Bath liquid from a circulator flows round the lower half of a spherical glass flask, 105 mm in diameter. This part encloses that liquid. All positions are from the sphere's middle, in mm.

- Upper edge: meets the flask's borosilicate lip at −7.5, 116.5 outside and 111.6 inside, widening downwards at 34° from vertical.
- Lower edge: meets a collar 28 in diameter round the flask's drain, its edge running from −66.0 to −68.1.
- Hose connections, 10 outside and 6 bore, on level axes: inlet ending 62 to the left at −51.5, return 70 to the right at −18.5.
- At least 10 of liquid beneath the sphere, and no more than 150 across front to back.
- 0.3 bar; −40 to 200 °C; 50 K between bath and contents; 5 N sideways 24 beyond either connection's seam.
- Contents visible. 400 needed yearly.

Fusing to a borosilicate lip and collar needs glass of the same expansion, so the jacket is borosilicate too. It is blown from wide tube on the lathe, then cut at the top and opened at the bottom to match both edges. The fused seams need no gasket.

The wall is 2 mm. The bottom follows a 69.5 mm radius about the sphere's middle, which leaves 15 mm of liquid. The shoulder continues the lip's 34° slope, and a 24 mm radius joins the two at 127 mm across. At 0.3 bar the bottom carries 0.03 × 69.5 / (2 × 2) = 0.52 MPa.

The ports are fused on and flared by hand. Each widens towards the bowl at 5° and blends into it, so the section grows as the bending does. At the hose connection's seam, 5 N gives 5 × 24 / 85 = 1.4 MPa. The heat stress at the fused edges still has to be tested.

The part in CadQuery (millimetres):

```python
"""Jacket."""

from math import atan2, cos, pi, radians, sin, sqrt, tan
import cadquery as cq

SPHERE_R = 52.5
WALL = 2
TUBE_WALL = 2
DRAIN_Z = -78
BOWL_R, BULGE_R, SHOULDER_ANGLE, SHOULDER_Z = 69.5, 24, 34, 1
LIP_Z = -7.5
COLLAR_D = 28
PORTS = [(-1, 62, -51.5, 4), (1, 70, -18.5, 7)]  # side, reach, height and blend of inlet and outlet
PORT_FLARE, PORT_L = 5, 38
BARB_D = 10


def bowl(inside):
    """The jacket without its ports: its outside, or the room in it."""
    angle = radians(SHOULDER_ANGLE)
    rim = SPHERE_R - WALL / cos(angle) * inside
    bowl_r, bulge_r = BOWL_R - WALL * inside, BULGE_R - WALL * inside

    # centre of the bulge, which touches both the shoulder and the round bottom
    across = SPHERE_R * cos(angle) + SHOULDER_Z * sin(angle) - BULGE_R
    along = sqrt((BOWL_R - BULGE_R) ** 2 - across**2)
    r = across * cos(angle) + along * sin(angle)
    z = across * sin(angle) - along * cos(angle)
    low = atan2(z, r)  # where the bulge runs into the round bottom
    middle = (low - pi / 2) / 2

    return (
        cq.Workplane("YZ")
        .moveTo(0, LIP_Z)
        .lineTo(rim + (SHOULDER_Z - LIP_Z) * tan(angle), LIP_Z)
        .lineTo(r + bulge_r * cos(angle), z + bulge_r * sin(angle))
        .threePointArc((r + bulge_r, z), (bowl_r * cos(low), bowl_r * sin(low)))
        .threePointArc((bowl_r * cos(middle), bowl_r * sin(middle)), (0, -bowl_r))
        .close()
        .revolve(360, (0, 0, 0), (0, 1, 0))
    )


def port(inside):
    """A flared side tube of the jacket, along z, with its mouth at z = 0."""
    mouth = BARB_D / 2 - TUBE_WALL * inside
    return (
        cq.Workplane("XZ")
        .polyline([(0, -PORT_L), (mouth + PORT_L * tan(radians(PORT_FLARE)), -PORT_L), (mouth, 0), (0, 0)])
        .close()
        .revolve(360, (0, 0, 0), (0, 1, 0))
    )


def ported_bowl(inside):
    part = bowl(inside)
    for side, reach, height, blend in PORTS:
        tube = port(inside).rotate((0, 0, 0), (0, 1, 0), side * 90).translate((side * reach, 0, height))
        part = (
            part.union(tube)
            .edges("%BSPLINE")
            .filter(lambda e: e.Center().x * side > 0)
            .fillet(blend + WALL * inside)
        )
    return part


collar_hole = cq.Workplane("XY", origin=(0, 0, DRAIN_Z)).circle(COLLAR_D / 2).extrude(-DRAIN_Z)

jacket = ported_bowl(inside=False).cut(ported_bowl(inside=True)).cut(collar_hole)

result = jacket
```
